- Job: close the underside of a hollow steel pedestal, so that it resists twisting.
- It fits between two 8 mm side plates whose inner faces are 136 apart.
- Side outline (x, z from the foot's underside): up from (142, 19) to (142, 212), out to (918, 297), then up to (953, 345); the corner at (142, 212) has a radius of 100.
- Foot plate's top face: z = 19. Top plate's underside: z = 345.
- A 6 mm back web closes the column's rear between the side plates, from the foot plate to the top plate; its faces are at x = -82 and -76.
- Two M16 foot bolts at x = 118, 38 either side of the middle, must stay within reach of a spanner from the open end.
- Twisting moment along the wing: 500 N m at worst, at each landing of a robot arm.
- 300 pedestals a year, one in each; painted after welding.

Two side plates and a top plate alone form an open channel, which twists easily. Together with the back web, this strip makes it a closed box from the foot to the wing's tip.

It is one piece of 6 mm S235, laser-cut 136 wide and folded twice, by about 84° and 48°. One folded strip saves the two cross seams that three flat plates would need. The inner bend radius is 9 mm, one and a half times the thickness.

Near the tip the cell is smallest, about 144 x 49 mm between wall middles. The shear there is 500,000/(2 × 144 × 49 × 6) = 6 MPa, so the thickness is ample.

Along the wing the strip lies 6 mm inside the side plates' edge, which gives the fillet weld a ledge. The upright leg stands further in, with its outer face at x = 88. That is 30 mm from the axes of the foot bolts, so a socket fits over their heads.

The part in CadQuery (millimetres):

```python
"""Wing web."""

import cadquery as cq

Z = cq.Vector(0, 0, 1)
FLANGE_T = 19
SIDE_Y, SIDE_T, WEB_T, WEB_R = 76, 8, 6, 9
WING_WEB = [(88, FLANGE_T), (88, 212), (915, 302.7), (943.3, 341.4)]


def beside(path, t):
    """The open path that runs t to the left of this one."""
    points = [cq.Vector(*p) for p in path]
    ways = [(b - a).normalized() for a, b in zip(points, points[1:])]
    moved = []
    for p, a, b in zip(points, [ways[0], *ways], [*ways, ways[-1]]):
        q = p + Z.cross(a + b) * (t / (1 + a.dot(b)))
        moved.append((q.x, q.y))
    return moved


upper = beside(WING_WEB, WEB_T)

result = (
    cq.Workplane("XZ")
    .polyline(WING_WEB + upper[::-1])
    .close()
    .extrude(SIDE_Y - SIDE_T, both=True)
)

# the sheet is bent to WEB_R inside and WEB_R + WEB_T outside
for (x, z), radius in [
    (WING_WEB[1], WEB_R),
    (upper[1], WEB_R + WEB_T),
    (WING_WEB[2], WEB_R + WEB_T),
    (upper[2], WEB_R),
]:
    result = result.edges(cq.selectors.NearestToPointSelector((x, 0, z))).fillet(radius)
```
